Design the fixed foot that holds the lower grip of a 10 kN tensile tester on its steel base plate. It keeps the grip exactly on the load axis; the grip is changed often.

Heights are from the base plate's top face. The plate has a central bore, 25 mm wide and 6 mm deep, and four M6 threads, 16 mm deep, on a 51 mm circle, on the diagonals. A thin table sheet lies on the plate, with a 70 mm hole round the axis.

The grip's stem is 19.95 mm thick and comes down to 14.5 mm. A 10 mm cross pin holds it at 26.5 mm, running left to right. A 40 mm check nut on the stem tightens down on your part at 56.5 mm.

Samples pull up with 10 kN. Grips driven together push down with an estimated 14.2 kN. Indoors; 150 a year.

Its seats are round about the load axis, so the adapter is turned from 42CrMo4 bar: a pilot, a flange and a neck with the stem's socket.

The pilot is 24.96 mm across and 5 mm long. It centres the adapter in the 25 mm bore without touching its floor. The flange is 68 mm wide, so it passes through the table sheet and sits on the base plate itself. It is 13 mm thick, and the four M6 heads are sunk flush in it. Each screw carries 10,000 / 4 = 2.5 kN.

The neck is 34 mm thick, with a socket 20 mm wide and 44 mm deep. Its weakest section, at the pin hole, has about 450 mm², or 22 MPa. The pin presses on its two 7 mm walls with 10,000 / (2 x 7 x 10) = 71 MPa. The tempered alloy keeps that hole from wearing oval as grips are changed; chrome protects it.

CAD program (FreeCAD, mm):

```python
"""Lower adapter. z is measured from the floor: the base plate's top face lies at z = 663.5."""

from math import cos, radians, sin
import FreeCAD as App
import Part
from FreeCAD import Vector

CLEAR = {3: 3.4, 4: 4.5, 5: 5.5, 6: 6.6, 8: 9, 10: 11, 12: 13.5}
SUNK = {6: 11, 10: 18, 12: 20}  # counterbores for ISO 4762 heads
UP = Vector(0, 0, 1)
RIGHT = Vector(1, 0, 0)
BASE_TOP = 663.5
ADAPTER_PILOT = 25
COUPLING_W = 46
GRIP_BASES = (726, 1054)
STEM_D = 20
NUT_ROOM = 6
PIN_DROP = 36
PIN_D = 10
SOCKET_DEPTH = 44
ADAPTER_D = 34
ADAPTER_FLANGE = 68
ADAPTER_T = 13
ADAPTER_CIRCLE = 51


def ring(d, angles):
    return [(d / 2 * cos(radians(a)), d / 2 * sin(radians(a))) for a in angles]


def boss(d, z0, z1, x=0, y=0):
    return Part.makeCylinder(d / 2, z1 - z0, Vector(x, y, z0), UP)


def counterbore(x, y, z, m, depth, d, sunk):
    return [boss(CLEAR[m], z - depth, z, x, y), boss(d, z - sunk, z, x, y)]


def rim(part, d, z):
    """The circular edges of diameter d at height z."""
    return [e for e in part.Edges if isinstance(e.Curve, Part.Circle)
            and abs(e.Curve.Radius - d / 2) < 1e-4 and abs(e.Curve.Center.z - z) < 1e-4]


def break_ends(part, size=0.5):
    """Chamfers the rims of the top and bottom faces."""
    ends = (part.BoundBox.ZMin, part.BoundBox.ZMax)
    return part.makeChamfer(size, [e for e in part.Edges if min(abs(e.CenterOfMass.z - z) for z in ends) < 1e-3])


DIAGONALS = (45, 135, 225, 315)
ADAPTER_HOLES = ring(ADAPTER_CIRCLE, DIAGONALS)


def grip_socket(base):
    """The socket and pin hole that take a grip's stem."""
    mouth = base - NUT_ROOM
    pin = Part.makeCylinder(PIN_D / 2, 2 * COUPLING_W, Vector(-COUPLING_W, 0, base - PIN_DROP), RIGHT)
    return [boss(STEM_D, mouth - SOCKET_DEPTH, mouth), pin]


top, flange, pilot = GRIP_BASES[0] - NUT_ROOM, BASE_TOP + ADAPTER_T, ADAPTER_PILOT / 2 - 0.02
part = boss(ADAPTER_FLANGE, BASE_TOP, flange)
part = part.fuse(boss(2 * pilot, BASE_TOP - 5, BASE_TOP))
part = part.fuse(boss(ADAPTER_D, flange, top)).removeSplitter()
part = part.makeChamfer(1, rim(part, ADAPTER_FLANGE, flange))
part = part.makeFillet(1.5, rim(part, ADAPTER_D, flange))
part = break_ends(part)

for tool in grip_socket(GRIP_BASES[0]):
    part = part.cut(tool)
for x, y in ADAPTER_HOLES:
    for tool in counterbore(x, y, flange, 6, ADAPTER_T, SUNK[6], 6):
        part = part.cut(tool)

result = part
Part.show(result)
```
